On the back of a floor robot's squeegee a 3 mm rubber blade has to be held evenly and changed by hand. The blade stands from the floor to 44 mm and wraps a bulging face; its outer side has a radius of 271 mm and spans 58.5° to each side of the middle. The body behind it runs from 16 to 46 mm above the floor. Thumb screws, M4 × 10 mm, pass through blade and clamp at 9.3°, 25.3° and 50° either side, 30 mm up, and need at least 5 mm of thread in the aluminium body. As the robot drives forward the blade's lip folds rearward against the clamp. The part stays wet with detergent; production is 1,500 a year.

Screws alone would pinch the rubber at six points and let it gape over spans of up to 117 mm. A continuous band spreads their pull. They press it inward and don't draw it tight lengthwise, so it bears hardest beside them; but on a bulging face, gripped under the screw heads, it can lift far between them only by stretching, and so it keeps the rubber from gaping.

I cut it from 1.21 mm stainless sheet and roll it to the blade's 271 mm radius. Sheet this thin still follows the curve as the screws draw up. With 3 mm of rubber it uses 4.2 mm of the screw and leaves 5.8 mm in the body.

The band runs from 19 to 43 mm above the floor. Its lower edge is where the lip folds, so 19 mm of rubber stays free to bend; a lower edge would make the blade stiffer. The upper edge stops 1 mm below the top of the rubber. It spans the same 58.5° as the blade, so the tips are backed too. Six 4.5 mm holes clear the screws.

The part in CadQuery (millimetres):

```python
"""Rear strap."""

from math import cos, radians, sin

import cadquery as cq

SQUEEGEE_R = 268
REAR_CENTRE = 90  # the rear blade curves about a point so far behind the front blade's, so that their tips meet
BLADE_T = 3
BLADE_ANGLE = 58.5
STRAP_T = 1.21
STRAP_Z = (19, 43)
BLADE_SCREW_ANGLES = [s * angle for s in (1, -1) for angle in (9.3, 25.3, 50)]
BLADE_SCREW_Z = 30
BLADE_HOLE_D = 4.5


def polar(r, angle):
    return r * cos(radians(angle)), r * sin(radians(angle))


STRAP_R = SQUEEGEE_R + BLADE_T


def radial(angle):
    """The upright plane that looks outward from the centre of the rear blade."""
    return cq.Plane(origin=(0, REAR_CENTRE, 0), xDir=(*polar(1, 180 + angle), 0), normal=(*polar(1, 90 + angle), 0))


outer_r = STRAP_R + STRAP_T
start, end = 90 - BLADE_ANGLE, 90 + BLADE_ANGLE

strap = (
    cq.Workplane("XY", origin=(0, REAR_CENTRE, STRAP_Z[0]))
    .moveTo(*polar(outer_r, start))
    .threePointArc((0, outer_r), polar(outer_r, end))
    .lineTo(*polar(STRAP_R, end))
    .threePointArc((0, STRAP_R), polar(STRAP_R, start))
    .close()
    .extrude(STRAP_Z[1] - STRAP_Z[0])
)

for angle in BLADE_SCREW_ANGLES:
    strap = strap.cut(
        cq.Workplane(radial(angle))
        .workplane(offset=STRAP_R)
        .center(0, BLADE_SCREW_Z)
        .circle(BLADE_HOLE_D / 2)
        .extrude(7, both=True)
    )

result = strap
```
